The front of a toy robot's base is a level drum of 25.5 mm radius, split at axis height into an upper and a lower shell. This cover hides the seam on one side and should look like an air intake. Measured from the drum's axis and the cover's middle, each shell offers one lug, 8.5 mm wide and 2.8 high, centred 4 mm above or below the axis and ending 28.3 mm in front of it. The drum keeps its radius for 10 mm to one side of the middle and 11.5 to the other. The robot weighs 0.66 kg and bumps into furniture at 0.37 m/s. We need 100,000 covers a year, from a mould without side cores.

The two lugs are all there is to hold on to, so the cover is pressed on them. Its slots are 8.7 by 3 mm, which is 0.2 wider and higher than the lugs, with flared mouths, and the wall round them is thickened to 2.5 mm for a longer grip. Between the slots a small pad touches the drum. The rest of the back is curved at 25.8 mm radius and stays 0.3 clear.

Plain slots wouldn't grip surely. Lug and slot can be 0.1 mm off together, so a slot drawn 0.045 lower than its lug would run from 0.145 tight to 0.055 loose, and a loose cover falls off. Each slot therefore has two pointed ribs, 0.2 high and running front to back, on its upper face and two on its lower. They leave 2.6 mm for a lug of 2.8, which squashes them by 0.1 to 0.3 in all.

I mould it in ABS, which takes knocks. It is 20 mm wide, 39 high and 4.2 thick. Seven ribs, which taper from about 1.4 to 1 mm, stand in a recess behind a frame about 2 wide, so a bump meets the frame first. The intake is closed behind by a wall of 1.5 mm. Ribs, frame and slots all draw front to back, and the mould parts on the curve of the back.

The model, in FreeCAD:

```python
"""Grille. The origin is on the drum's axis, in the cover's middle; y points up and z forward."""

import math
import FreeCAD as App
import Part
from FreeCAD import Vector

WALL = 1.5
RIB = 1.2
DRAFT = math.tan(math.radians(1.5))
FINE_DRAFT = math.tan(math.radians(0.8))  # the cover's outer sides
PLAY = 0.1  # a side, between pieces that lie in each other; also what a mould holds
CRUSH_H = 0.2  # pointed ribs in the slots, which the lugs squash
CRUSH_X = 2.5  # they stand so far to each side of the middle
LEAD_IN = 0.4
DRUM_R = 25.5
GRILLE_W = 20
GRILLE_H = 39
GRILLE_T = 4.5
GRILLE_FRAME = 2.4
LOUVRES, LOUVRE_R = (-14, -11, -7.8, 0, 7.8, 11, 14), 0.9
LUG_W = 8.5
LUG_H = 2.8
LUG_Z = 4


def oblong(width, height, radius, z, y=0):
    """A rectangle as a closed wire at a height; its corners are round if they have a radius."""
    bends = []
    for k, (i, j) in enumerate(((1, -1), (1, 1), (-1, 1), (-1, -1))):
        centre = Vector(i * (width / 2 - radius), y + j * (height / 2 - radius), z)
        angles = [math.radians(90 * k + a) for a in (-90, -45, 0)]
        bends.append([centre + Vector(radius * math.cos(a), radius * math.sin(a), 0) for a in angles])
    edges = []
    for bend, following in zip(bends, bends[1:] + bends[:1]):
        if radius:
            edges.append(Part.Arc(*bend).toShape())
        edges.append(Part.LineSegment(bend[2], following[0]).toShape())
    return Part.Wire(edges)


def prism(width, height, radius, z0, z1, draft=DRAFT, y=0):
    """The outline raised from z0 to z1; it narrows by the draft on the way."""
    d = draft * (z1 - z0)
    top = oblong(width - 2 * d, height - 2 * d, radius - d if radius else 0, z1, y)
    return Part.makeLoft([oblong(width, height, radius, z0, y), top], True, True)


GRILLE_BACK = DRUM_R + 3 * PLAY


def round_drum(radius, reach=GRILLE_W):
    """A cylinder along x, with its seam at the back."""
    return Part.makeCylinder(radius, 2 * reach, Vector(0, 0, -reach)).rotated(Vector(0, 0, 0), Vector(0, 1, 0), 90)


def lug_slot(y, z, wider=0):
    """The outline of a lug's slot: play all round, and two pointed ribs on its upper and its lower face."""
    w, h = LUG_W / 2 + PLAY + wider, LUG_H / 2 + PLAY + wider
    crush = CRUSH_H - wider * (math.sqrt(2) - 1)  # the ribs' flanks slope at 45 degrees
    ribs = [(x + aside, up - h) for x in (-CRUSH_X, CRUSH_X) for aside, up in ((-crush, 0), (0, crush), (crush, 0))]
    points = [Vector(way * u, y + way * v, z) for way in (1, -1) for u, v in [(-w, -h), *ribs, (w, -h)]]
    return Part.makePolygon(points + points[:1])


back = GRILLE_BACK
part = prism(GRILLE_W, GRILLE_H, 5, 16.5, DRUM_R + GRILLE_T + 1, FINE_DRAFT)
part = part.common(round_drum(DRUM_R + GRILLE_T))
front = max((f for f in part.Faces if isinstance(f.Surface, Part.Cylinder)), key=lambda f: f.Area)
part = part.makeChamfer(0.6, front.Edges)

louvres = [
    prism(GRILLE_W, 2 * LOUVRE_R, 0, math.sqrt(back ** 2 - y ** 2), math.sqrt((back + 3) ** 2 - y ** 2), 0.12, y)
    for y in LOUVRES
]
recess = prism(GRILLE_W - 2 * GRILLE_FRAME, GRILLE_H - 2 * GRILLE_FRAME, 5 - GRILLE_FRAME, 15, 35, -DRAFT)
part = part.cut(recess.cut(round_drum(back + WALL)).cut(louvres))
part = part.cut(round_drum(back))

# bears on the base
part = part.fuse(Part.makeBox(LUG_W, 2, back + 0.5 - DRUM_R, Vector(-LUG_W / 2, -1, DRUM_R)))

# frame of the slots
frame = prism(LUG_W + 2 * RIB, 2 * LOUVRES[-3], 0, back - 2, 35)
frame = frame.common(round_drum(back + 2.5)).cut(round_drum(back + 1))
part = part.fuse(frame).removeSplitter()

for y in (LUG_Z, -LUG_Z):  # pressed on a lug of each base half
    levels = [lug_slot(y, back - 1, LEAD_IN), lug_slot(y, back + 0.2), lug_slot(y, 35)]
    part = part.cut(Part.makeLoft(levels, True, True))

result = part
Part.show(result)
```
